- Holds eight air pistons round a tilting carrier and feeds them air at up to 5 bar.
- Datum: the housing's rear face, z forward, and its axis. Housing bore 112.
- Piston bushes: 14.04 outside, 23.5 long, inner ends at radius 30.5, at z = 14, every 45° from 22.5°. Air on its piston and its own outer end pushes each inward with 77 N. Each must be open below.
- Carrier: 50 diameter, tilting 3.5° about z = 46.
- Housing screws: M4, at z = 12 on the diagonals, reaching radius 48.5, each sealed by an O-ring under its head. A 2.5 dowel stands 2.5 back from the datum at radius 58.6, top.
- Air fitting: M5, 38.7 below the axis, 10.2 across, sealing at z = 0.
- Loose rings, 64.84 outside, fill z = -4.7 to 5.5.
- A cover with a 120 bore, 4.7 deep, slides on behind; its 1.5 dog points lie at z = -3.
- 300 a year.

Sealing and roundness lead here, so I turn the ring from 6061 with rim and grooves in one chucking, then bore the eight seats on an indexer. The rim is 111.92. Two O-ring grooves at z = 3.5 and 24.5 enclose a 4 mm gallery that reaches every piston. One M5 port and a 2.5 cross hole feed it, midway between two bushes.

Each 14 seat narrows to 11.5 at radius 30.5. That ledge takes the 77 N, so the press fit doesn't have to.

The 58 bore clears the tilted carrier by about 1.5. Behind it a 65 counterbore holds the loose rings against a shoulder at z = 5.5. The rear flange, 119.92 across, centres the cover and has a groove for its dog points. A notch over the dowel brings the M4 threads under their holes. The front is hollowed to 102, which saves mass and leaves a rim for the front O-ring.

CAD program (FreeCAD, mm):

```python
"""Cylinder ring. Its origin is the shoulder that bears on the drum."""

import math
import FreeCAD as App
import Part
from FreeCAD import Vector

SLIP = 0.08
EDGE = 0.3
LEAD = 0.5
PITCH = {2.5: 0.45, 3: 0.5, 4: 0.7, 5: 0.8, 6: 1}
DRILL_POINT = 0.3  # height of a 118 degree point, in diameters
DIAGONAL = (45, 135, 225, 315)
TOP, BOTTOM = 90, 270
COVER_T = 6
PISTONS_X = 20
DRUM_BORE = 112
WALL_M = 4
WALL_SCREW_L = 16
WALL_SCREW_X = 18
WALL_FLAT_R = 64.5
COVER_BORE = 120
DOG_GROOVE_W = 1.6
DOG_GROOVE_ROOT = 117.8
PORT_R, PORT_CLEAR_D, PORT_M = 38.7, 10.5, 5
RING_L, RING_FLANGE_T, RING_BORE, RING_RECESS_D, RING_RECESS_L = 28, 4.6, 58, 102, 5.5
RING_DOWEL_R = 58.6
RING_NOTCH_W = 2.6
RIM_ROOT = 108.8
RIM_GROOVE_W = 2.65
RIM_GROOVE_SPAN = 21
GALLERY_X, GALLERY_W, GALLERY_ROOT, FEED_D = 24.5, 4, 108, 2.5
PISTON_ANGLES = [22.5 + 45 * k for k in range(8)]
PISTON_D = 11.5
PISTON_STEM_L = 18.5
PAD_T = 1.5
BUSH_D = 14
BUSH_FLOOR = 14.5
STOP_D = 65
STOP_X = 7.5
STOP_L = 4
TRACK_D = 50


def half_section(points):
    """A half section in the XZ plane from (diameter, z) corners; a third number chamfers that corner."""
    corners = [Vector(d / 2, 0, z) for d, z in chamfered(points)]
    return Part.Face(Part.makePolygon(corners + corners[:1]))


def chamfered(points):
    """The corners of a closed section, each chamfer as its two ends."""
    corners = []
    for before, (d, z, *size), after in zip(points[-1:] + points[:-1], points, points[1:] + points[:1]):
        for other in (before, after) if size else ():
            share = size[0] / math.hypot((other[0] - d) / 2, other[1] - z)
            corners.append((d + share * (other[0] - d), z + share * (other[1] - z)))
        if not size:
            corners.append((d, z))
    return corners


def groove_section(z, width, root, mouth):
    """A square groove that starts at z, from the diameter of its mouth to that of its root."""
    return half_section([(root, z), (mouth, z), (mouth, z + width), (root, z + width)])


def turned(section):
    """The solid that a half section sweeps around the Z axis."""
    return section.revolve(Vector(0, 0, 0), Vector(0, 0, 1), 360)


def drilled(d, depth):
    """The room of a blind hole that runs down from the origin and ends in the drill's point."""
    return turned(half_section([(0, 0), (d, 0), (d, -depth), (0, -depth - DRILL_POINT * d)]))


def tapped(d, depth, pitch=None):
    """The room of a blind thread; its core hole runs three pitches deeper."""
    pitch = pitch or PITCH[d]
    core, floor = d - pitch, -depth - 3 * pitch
    return turned(half_section([(0, 0), (d, 0), (d, -depth), (core, -depth), (core, floor), (0, floor - DRILL_POINT * core)]))


def polar(r, angle):
    return r * math.cos(math.radians(angle)), r * math.sin(math.radians(angle))


def radial(angle, r, z):
    """A place at radius r whose Z points away from the axis and whose X points along it."""
    rotation = App.Rotation(Vector(0, 0, 1), angle) * App.Rotation(Vector(0, 1, 0), 90)
    return App.Placement(Vector(*polar(r, angle), z), rotation)


WALL_SCREW_Z = WALL_SCREW_X - COVER_T
PISTONS_Z, GALLERY_Z, STOP_SEAT_Z = PISTONS_X - COVER_T, GALLERY_X - COVER_T, STOP_X + STOP_L - COVER_T
FEED_Z = GALLERY_Z - LEAD
PISTON_R = TRACK_D / 2 + PAD_T + PISTON_STEM_L  # the underside of a piston's head, at rest
BUSH_R = PISTON_R - BUSH_FLOOR
RING_D = DRUM_BORE - SLIP
RING_SECTION = [(COVER_BORE - SLIP, -RING_FLANGE_T, EDGE), (COVER_BORE - SLIP, 0), (RING_D, 0), (RING_D, RING_L, LEAD),
                (RING_RECESS_D, RING_L, EDGE), (RING_RECESS_D, RING_L - RING_RECESS_L), (RING_BORE, RING_L - RING_RECESS_L, LEAD),
                (RING_BORE, STOP_SEAT_Z), (STOP_D, STOP_SEAT_Z), (STOP_D, -RING_FLANGE_T, EDGE)]
RIM_SEAL_Z = [PISTONS_Z + side * RIM_GROOVE_SPAN / 2 for side in (-1, 1)]
RING_GROOVES = [*[(z - RIM_GROOVE_W / 2, RIM_GROOVE_W, RIM_ROOT, DRUM_BORE) for z in RIM_SEAL_Z],
                (GALLERY_Z - GALLERY_W / 2, GALLERY_W, GALLERY_ROOT, DRUM_BORE)]
DOG_GROOVE = (-COVER_T / 2 - DOG_GROOVE_W / 2, DOG_GROOVE_W, DOG_GROOVE_ROOT, COVER_BORE)
WALL_THREAD_L, PORT_THREAD_L, PORT_L = WALL_SCREW_L - (WALL_FLAT_R - DRUM_BORE / 2) + 1.5, 6, FEED_Z + FEED_D / 2 + LEAD

ring = turned(half_section(RING_SECTION))
for groove in (*RING_GROOVES, DOG_GROOVE):
    ring = ring.cut(turned(groove_section(*groove)))

# the notch takes the drum's dowel, which brings the wall screws' threads under their holes
x, y = polar(RING_DOWEL_R, TOP)
half = RING_NOTCH_W / 2
outside = COVER_BORE / 2 + half
notch_end = Part.Arc(Vector(x - half, y, -RING_FLANGE_T), Vector(x, y - half, -RING_FLANGE_T),
                     Vector(x + half, y, -RING_FLANGE_T)).toShape()
notch_sides = Part.makePolygon([Vector(x + half, y, -RING_FLANGE_T), Vector(x + half, outside, -RING_FLANGE_T),
                                Vector(x - half, outside, -RING_FLANGE_T), Vector(x - half, y, -RING_FLANGE_T)])
notch = Part.Face(Part.Wire([notch_end] + notch_sides.Edges))
ring = ring.cut(notch.extrude(Vector(0, 0, RING_FLANGE_T)))

for angle in PISTON_ANGLES:
    outward = Vector(*polar(1, angle), 0)
    for d, r in ((PISTON_D, TRACK_D / 2), (BUSH_D, BUSH_R)):
        start = Vector(*polar(r, angle), PISTONS_Z)
        ring = ring.cut(Part.makeCylinder(d / 2, DRUM_BORE / 2 - r, start, outward))

wall_thread = tapped(WALL_M, WALL_THREAD_L)
for angle in DIAGONAL:
    ring = ring.cut(wall_thread.transformed(radial(angle, DRUM_BORE / 2, WALL_SCREW_Z).toMatrix()))

# compliance air: the port, and the feed from it to the gallery
port = App.Placement(Vector(*polar(PORT_R, BOTTOM), 0), App.Rotation(Vector(1, 0, 0), 180))
ring = ring.cut(Part.makeCylinder(PORT_CLEAR_D / 2, RING_FLANGE_T, Vector(*polar(PORT_R, BOTTOM), -RING_FLANGE_T)))
ring = ring.cut(Part.makeCylinder(PORT_M / 2, PORT_THREAD_L, port.Base))
ring = ring.cut(drilled(PORT_M - PITCH[PORT_M], PORT_L).transformed(port.toMatrix()))
feed = drilled(FEED_D, DRUM_BORE / 2 - PORT_R)
ring = ring.cut(feed.transformed(radial(BOTTOM, DRUM_BORE / 2, FEED_Z).toMatrix()))

result = ring.removeSplitter()
Part.show(result)
```
